- A small plinth on a display plate, for the left foot of a 320 mm doll; it also houses three cable sockets.
- Datum: the axis of a 6 mm steel post, at the plate's top. The post rises through the plinth and carries most of the doll's 0.36 kg.
- The sole, 49 x 16 mm, is centred at (11, -19), turned 10°, and stands 43 mm high.
- The post's flange, 5 mm thick, lies on the plate from x -14 to 22 and y -19 to 8.
- M3 screws come up through the plate at (-3, -24) and (31, -6).
- A collar round the post is held on top by a tapping screw at (-10, 0).
- Sockets: 10.5 x 4 mm faces, 17 mm long. Two leads arrive down the post, one from the +x side; all go on toward -x.
- A moving belt passes at y -43.
- One a year.

The load is only a doll's foot, so this is a hollow box in PLA, filament-printed, 60 x 44 x 43 mm with 2.4 mm walls. It ends 7 mm short of the belt.

Floor and top are 6 mm thick. The floor takes 4 mm long M3 inserts for the plate screws, and the top gives the collar's screw its thread. A bay is cut out of the floor for the post's flange, so the box lowers over the post and stands on the plate, not on the flange. The post passes the top through a 7 mm hole, with 0.5 mm all round.

The -x end is left open, and the leads leave there. Two sockets sit in the back wall beside the post, one in the +x end, in windows 0.2 mm larger than their faces. That end also has a lattice of 4 mm diamonds.

Printed standing on the lattice end, floor, top and walls all rise upright, so it needs no supports.

CAD program (build123d, mm):

```python
"""Step. The origin is its lower corner at -x and -y; the post's axis stands at (15, 36)."""

from build123d import *

INSERT_D = 4
STEP_AT, STEP_L, STEP_W, STEP_H, STEP_WALL, STEP_DECK = (-10, 22), 60, 44, 43, 2.4, 6
STEP_SCREWS = [(12, 12), (46, 30)]
LATTICE_PITCH, LATTICE_HOLE = 8, 4
SERVO_SOCKET = (10.5, 4, 17)
BACK_PORT_X, BACK_PORT_ZS, END_PORT = 4.5, (13, 28), (6, 12.5)  # places of the sockets: two in the back wall, one in the +x end
POST_X = 5
POST_Y = 58
POST_D = 6
POST_FOOT_SCREW = -10
POST_FLANGE = ((-14, 22), (-19, 8))
IN = Rot(-90, 0, 0)
PORTS = [*(Pos(BACK_PORT_X, STEP_W, z) * IN * Rot(0, 0, 90) for z in BACK_PORT_ZS), Pos(STEP_L, *END_PORT) * Rot(0, 90, 0)]
CUT = Mode.SUBTRACT
BASE = (Align.CENTER, Align.CENTER, Align.MIN)


def block(xs, ys, zs, mode=Mode.ADD):
    """A block between two values on each axis."""
    with Locations((sum(xs) / 2, sum(ys) / 2, sum(zs) / 2)):
        return Box(*(abs(b - a) for a, b in (xs, ys, zs)), mode=mode)


def boss(d, start, end, mode=Mode.ADD):
    """A round boss from one point to another."""
    way = Vector(end) - Vector(start)
    with Locations(Plane(start, z_dir=way)):
        return Cylinder(d / 2, way.length, align=BASE, mode=mode)


def bore(d, start, end, lead_in=0.0):
    """A hole from its mouth to its floor."""
    boss(d, start, end, CUT)
    if lead_in:
        with Locations(Plane(start, z_dir=Vector(end) - Vector(start))):
            Cone(d / 2 + lead_in, d / 2, lead_in, align=BASE, mode=CUT)


POST_IN_STEP = (POST_X - STEP_AT[0], POST_Y - STEP_AT[1])

with BuildPart() as step:
    block((0, STEP_L), (0, STEP_W), (0, STEP_H))
    chamfer(step.edges().filter_by(Axis.X), 0.6)
    block((0, STEP_L - STEP_WALL), (STEP_WALL, STEP_W - STEP_WALL), (STEP_DECK, STEP_H - STEP_DECK), CUT)  # open at the -x end, where the leads leave
    with BuildSketch(Plane.YZ.offset(STEP_L)):
        spots = [p.position + Vector(STEP_W / 2, STEP_H / 2) for count in ((5, 3), (4, 2)) for p in GridLocations(LATTICE_PITCH, LATTICE_PITCH, *count).local_locations]
        with Locations(*[p for p in spots if abs(p.X - END_PORT[0]) > 6 or abs(p.Y - END_PORT[1]) > 10]):
            Rectangle(LATTICE_HOLE, LATTICE_HOLE, rotation=45)
    extrude(amount=-STEP_WALL, mode=CUT)
    with Locations(*PORTS):  # windows for the servo sockets
        Box(SERVO_SOCKET[0] + 0.2, SERVO_SOCKET[1] + 0.2, 2 * STEP_WALL, mode=CUT)
    for x, y in STEP_SCREWS:
        bore(INSERT_D, (x, y, 0), (x, y, STEP_DECK))
    x, y = POST_IN_STEP
    block((0, x + POST_FLANGE[0][1] + 0.5), (y + POST_FLANGE[1][0] - 0.5, STEP_W), (0, STEP_DECK), CUT)  # bay for the post's flange
    bore(POST_D + 1, (x, y, STEP_H - STEP_DECK), (x, y, STEP_H), 0.5)
    bore(1.9, (x + POST_FOOT_SCREW, y, STEP_H), (x + POST_FOOT_SCREW, y, STEP_H - STEP_DECK))

result = step.part
```
